A dust drawer slides into a robot and must connect to two air ports in a fixed ABS duct. Seal that joint.

Seen from the drawer's side, the datum is the lower corner of the exhaust port nearest the robot's outer wall; x runs towards the suction port, z up. The exhaust port covers x 0 to 17.2, z 0 to 15.7. The suction port covers x 22.4 to 59, z 6.3 to 15.7. Corners have a 2 mm radius. The drawer has the same openings in a flat face. There is 3.5 mm of free room round the ports, but the flat faces end sooner in places: the duct's 2 mm beyond the exhaust port, towards the outer wall, and 3 mm beyond the far end of the suction port, and the drawer's 2.6 mm above both ports.

With the drawer latched, the faces are 3.2 mm apart. A hard push takes it 1 mm further for a moment. The suction side runs at 2,000 Pa below the room. The drawer goes in thousands of times, among dust, and a spring latch must hold it against the seal. One per robot, 100,000 a year.

A block of foam would push the drawer back and wear with each use. Thin rubber lips touch lightly and bend instead. The gasket is moulded in EPDM, with one lip round each port.

Each lip is 0.5 mm thick, measured parallel to the foot (0.45 mm square to its slope), and flares outward by 1.1 mm over its length. It stands about 0.6 mm past the drawer's latched face, so the drawer bends it back by that much. On the suction port, the room's air presses on the lip's outside and holds it to the drawer.

The lips grow from a flat foot, 1.5 mm thick, which is glued to the duct. It is thin enough that a drawer pushed 1 mm too far still misses it by 0.7 mm. The foot reaches 2.8 mm round each port. On the outer side of the exhaust port the duct's face ends after 2 mm, so the foot's last 0.8 mm hangs free there; the lip's root still lies wholly over the duct. The ports are 5.2 mm apart, so the two feet join into one piece that is placed in one go, while the free lips stand 2 mm clear of each other.

Latched, they come closer. Each lip is 2.55 mm long on its slope; bent from 2.3 to 1.7 mm high, it reaches 1.9 mm outward instead of 1.1. The two spread by 1.6 mm in all, which leaves 0.4 mm between them. This sets their thickness. Lips of 0.9 mm would stand only 1.2 mm apart when free, 0.4 mm less than they spread, and would press on each other. A hard push would also pinch them, as it leaves 0.7 mm for a lip that is then 0.8 mm thick square to its slope. Lips of 0.5 mm also bend with about a sixth of the force. A hard push leaves 0.7 mm for a lip 0.45 mm thick, but it still makes the two meet for a moment: at 0.7 mm high, each reaches 2.45 mm outward, so they spread by 2.7 mm in all. The 0.7 mm too much squeezes each lip by 0.35 mm, or 14% of its length, from which rubber springs back.

CAD program (CadQuery, mm):

```python
"""Duct gasket, drawn in the robot's coordinates: the brief's datum lies at x = -100, z = 50.2, the duct's face at y = -40.9, and the drawer towards -y."""

import cadquery as cq

MOUTH_Y = -41
LIP_END = -44.7
EXHAUST_PORT, SUCTION_PORT = (-100, -82.8, 50.2, 65.9), (-77.6, -41, 56.5, 65.9)


def port(sizes, grow=0):
    x0, x1, z0, z1 = sizes
    return (
        cq.Sketch()
        .push([((x0 + x1) / 2, (z0 + z1) / 2)])
        .rect(x1 - x0 + 2 * grow, z1 - z0 + 2 * grow)
        .reset()
        .vertices()
        .fillet(2 + grow)
    )


DUCT_FACE = MOUTH_Y + 0.1
LIP_T = 0.5  # so thin that the two lips stay apart when the latched drawer spreads them


def sleeve(sizes, rows):
    """A solid through a port's outline that is grown by so much at each y."""
    sections = [port(sizes, grow).moved(cq.Location((0, 0, -y))) for grow, y in rows]
    return cq.Workplane("XZ").placeSketch(*sections).loft(ruled=True)


def make_duct_gasket():
    """A flat foot with a soft, flaring lip round each port."""
    root = DUCT_FACE - 1.5
    face = cq.Workplane("XZ", origin=(0, DUCT_FACE, 0))
    part = face.placeSketch(port(EXHAUST_PORT, 2.8)).extrude(DUCT_FACE - root)
    part = part.union(
        cq.Workplane("XZ", origin=(0, DUCT_FACE, 0))
        .placeSketch(port(SUCTION_PORT, 2.8))
        .extrude(DUCT_FACE - root)
    )
    for sizes in (EXHAUST_PORT, SUCTION_PORT):
        part = part.union(sleeve(sizes, [(LIP_T, root), (LIP_T + 1.1, LIP_END)]))
        part = part.cut(sleeve(sizes, [(0, DUCT_FACE), (0, root), (1.1, LIP_END)]))
    return part


result = make_duct_gasket()
```
